A parallel gripper has two of these, the second turned half a turn about the centre line. Y counts forward from the carriages' tops, X from the middle of the closed gripper, Z from its mid-plane.

- Two MGN7H carriages, 17 mm wide, at X ±17.5, Z 10.2; M2 threads on 13 x 12 mm, 2.5 mm deep. The other jaw's are at Z -10.2.
- Drive: a roller, 8 x 4.2 mm, at X 10.45, between lever cheeks 4.5 mm apart about Z 0. Its centre moves from Y -12.1 to -11.0 and back while the jaw travels 12.1 mm outward.
- Dust plate at Y 9.5, its window X 13.9 to 33.2, Z ±10.5. A wiper behind it presses on a foam ring, which needs a ledge at Y 7.5.
- Customers' fingers: two M6 at Y 17.5 and 29.5. Grip 235 N at Y 105.5, or 375 N at the outer hole.

Both jaws' guides overlap in X. Dusty; 800 a year.

The roller needs a hard track and the finger a tough core, so the jaw is milled from 16MnCr5, case-hardened on tongue, foot and finger root, then ground.

A slide 54 mm long and 5.8 mm thick spans both carriages. Screw heads sink 2 mm, so M2 x 6 screws reach 2.2 mm into the carriages.

The tongue is 3.1 mm thick, to pass between the lever's cheeks and clear the other jaw's carriages by 0.3 mm. Its 8 mm notch is deep enough for the roller's rise.

The finger is 6 x 20 mm, centred on the mid-plane though the slide lies to one side. So its foot overhangs the other jaw's slide, with 0.4 mm between. Only 11.4 mm of the finger's width stands over its own slide, and 235 N x 98 mm / 68.4 mm³ gives 337 MPa there.

The finger's root has a 1 mm radius. The case ends at Y 12, short of the threads, which stay tough.

The part in CadQuery (millimetres):

```python
"""Jaw."""

from math import atan2, degrees, radians, sin, sqrt
import cadquery as cq

CLEARANCE = {2: 2.4, 4: 4.5, 5: 5.5}  # ISO 273 medium
HEAD = {2: (3.8, 2, 1.5), 4: (7, 4, 3), 5: (8.5, 5, 4)}  # ISO 4762: head diameter, height, key
EDGE, LEAD_IN, ROOT_R = 0.3, 0.5, 0.5
STROKE = 13
PIVOT_X = 16.5
ARM_L = 16.5
ROLLER_D = 8
SWING = degrees(atan2(STROKE / 2, PIVOT_X))
JAW_STROKE = 2 * ARM_L * sin(radians(SWING))
ROLLER_X = PIVOT_X - JAW_STROKE / 2
GUIDE_M = 2
GUIDE_CBORE_D = 4.2
RAIL_Z = 10.2
CARRIAGE_W = 17
CARRIAGE_PATTERN = (13, 12)
SHOULDER_R = 0.2  # the most that an MGN7 carriage allows in the corner of its locating shoulder
FINGER_X, FINGER_T, FINGER_W, FINGER_L = 14.5, 6, 20, 28
FINGER_M, FINGER_HOLES = 6, (17.5, 29.5)
FOOT_L, FOOT_W, FOOT_H, FOOT_R, FOOT_PLAY = 8.4, 23, 7.5, 1.5, 0.4
SLIDE_L, SLIDE_T, SLIDE_R = 54, 5.8, 3.5
TONGUE_L, TONGUE_H, TONGUE_PLAY, NOTCH_DEPTH = 17, 13.5, 0.3, 7.2
FINGER_R = 1
TONGUE_R = 2
FINGER_MID = FINGER_X + FINGER_T / 2
CARRIAGE_XS = (FINGER_MID, -FINGER_MID)  # so each finger stands between the screws of a carriage
SLIDE_ZS = (RAIL_Z - CARRIAGE_W / 2, RAIL_Z + CARRIAGE_W / 2)
TONGUE_ZS = (TONGUE_PLAY - SLIDE_ZS[0], SLIDE_ZS[0])  # one flank lies against the jaw's own carriage, the other clears the opposite ones
SLIDE_HOLES = [(x + u * CARRIAGE_PATTERN[0] / 2, RAIL_Z + v * CARRIAGE_PATTERN[1] / 2) for x in CARRIAGE_XS for u in (1, -1) for v in (1, -1)]
SLIDE_SEAT = SLIDE_T - HEAD[GUIDE_M][1]


def across(y):
    """The plane square to Y at height y, seen from the rear: its normal points to -Y."""
    return cq.Workplane("XZ", origin=(0, y, 0))


def slide_outline():
    """In X and Z: the strip over the carriages, which widens in a cutter's arc to the middle, over the tongue."""
    end, (under, edge) = SLIDE_L / 2, TONGUE_ZS
    flank = ROLLER_X - TONGUE_L / 2
    step = flank - sqrt(SLIDE_R**2 - (SLIDE_R - edge + under) ** 2)
    return (
        across(SLIDE_T)
        .moveTo(-end, SLIDE_ZS[1])
        .lineTo(-end, edge)
        .lineTo(step, edge)
        .tangentArcPoint((flank, under), relative=False)
        .lineTo(end, under)
        .lineTo(end, SLIDE_ZS[1])
        .close()
    )


def root_edges(y, length, width):
    """Selects the edges at height y around a foot or finger of this section."""
    return cq.selectors.BoxSelector(
        (FINGER_MID - length / 2 - 0.1, y - 0.01, -width / 2 - 0.1),
        (FINGER_MID + length / 2 + 0.1, y + 0.01, width / 2 + 0.1),
    )


jaw = (
    cq.Workplane("XY")
    .box(SLIDE_L, SLIDE_T, SLIDE_ZS[1] - TONGUE_ZS[0], centered=(True, False, False))
    .translate((0, 0, TONGUE_ZS[0]))
)

# The tongue passes between the carriages and the lever's cheeks; the roller bears on the flanks of its notch
tongue = (
    cq.Workplane("XY", origin=(ROLLER_X, 0, TONGUE_ZS[0]))
    .polyline([
        (-TONGUE_L / 2, 0),
        (-TONGUE_L / 2, -TONGUE_H),
        (-ROLLER_D / 2 - EDGE, -TONGUE_H),
        (-ROLLER_D / 2, EDGE - TONGUE_H),
        (-ROLLER_D / 2, NOTCH_DEPTH - TONGUE_H),
        (ROLLER_D / 2, NOTCH_DEPTH - TONGUE_H),
        (ROLLER_D / 2, EDGE - TONGUE_H),
        (ROLLER_D / 2 + EDGE, -TONGUE_H),
        (TONGUE_L / 2, -TONGUE_H),
        (TONGUE_L / 2, 0),
    ])
    .close()
    .extrude(TONGUE_ZS[1] - TONGUE_ZS[0])
    .edges("|Z")
    .edges(">>Y[-2]")
    .fillet(ROOT_R)
)
jaw = (
    jaw.union(tongue)
    .edges(cq.selectors.BoxSelector(
        (ROLLER_X - TONGUE_L / 2 - 0.01, -0.01, TONGUE_ZS[0] + 0.01),
        (ROLLER_X + TONGUE_L / 2 + 0.01, 0.01, RAIL_Z),
    ))
    .fillet(TONGUE_R)
)

# The carriages' seat runs right up to the tongue's flank
seat = (
    cq.Workplane("XY")
    .box(2 * SLIDE_L, TONGUE_H, CARRIAGE_W, centered=(True, False, False))
    .edges("|X")
    .fillet(SHOULDER_R)
    .translate((0, -TONGUE_H, TONGUE_ZS[1]))
)
jaw = jaw.cut(seat).intersect(slide_outline().extrude(SLIDE_T + TONGUE_H))

# The foot stands on the slide and, once the pad under it is cut away, overhangs the other jaw's
pad = (
    across(SLIDE_T)
    .center(FINGER_MID, 0)
    .rect(FOOT_L + 3 * FINGER_R, FOOT_W + 3 * FINGER_R)
    .extrude(FINGER_R)
)
foot = (
    across(SLIDE_T)
    .center(FINGER_MID, 0)
    .rect(FOOT_L, FOOT_W)
    .extrude(SLIDE_T - FOOT_H)
    .edges("|Y")
    .fillet(FOOT_R)
)
under_foot = (
    cq.Workplane("XY")
    .box(SLIDE_L, SLIDE_T, FOOT_W, centered=False)
    .edges("|X")
    .fillet(ROOT_R)
    .translate((0, FOOT_PLAY, TONGUE_ZS[0] - FOOT_W))
)
jaw = (
    jaw.union(pad)
    .union(foot)
    .edges(root_edges(SLIDE_T, FOOT_L, FOOT_W))
    .fillet(FINGER_R)
    .cut(under_foot)
)

finger = (
    across(FOOT_H)
    .center(FINGER_MID, 0)
    .rect(FINGER_T, FINGER_W)
    .extrude(-FINGER_L)
    .edges("|Y")
    .chamfer(LEAD_IN)
    .edges(">Y")
    .chamfer(LEAD_IN)
)
finger_holes = (
    cq.Workplane("YZ", origin=(FINGER_X + FINGER_T, 0, 0))
    .pushPoints([(y, 0) for y in FINGER_HOLES])
    .circle(FINGER_M / 2)
    .extrude(-FINGER_T)
)
finger = finger.cut(finger_holes).edges("%CIRCLE").chamfer(EDGE)
jaw = (
    jaw.union(finger)
    .edges(root_edges(FOOT_H, FINGER_T, FINGER_W))
    .fillet(FINGER_R)
)

# Screw holes; the heads' seats open to the edge where they would leave only a skin
head_seats = (
    across(SLIDE_SEAT)
    .pushPoints(SLIDE_HOLES)
    .circle(GUIDE_CBORE_D / 2)
    .extrude(SLIDE_SEAT - FOOT_H)
)
openings = (
    across(SLIDE_SEAT)
    .pushPoints([
        (x, z + (GUIDE_CBORE_D / 2 if z > RAIL_Z else -GUIDE_CBORE_D / 2))
        for x, z in SLIDE_HOLES
        if z > RAIL_Z or x < 0
    ])
    .rect(GUIDE_CBORE_D, GUIDE_CBORE_D)
    .extrude(SLIDE_SEAT - FOOT_H)
)
screw_holes = (
    across(0)
    .pushPoints(SLIDE_HOLES)
    .circle(CLEARANCE[GUIDE_M] / 2)
    .extrude(-SLIDE_T)
)
jaw = jaw.cut(head_seats).cut(openings).cut(screw_holes)

result = jaw
```
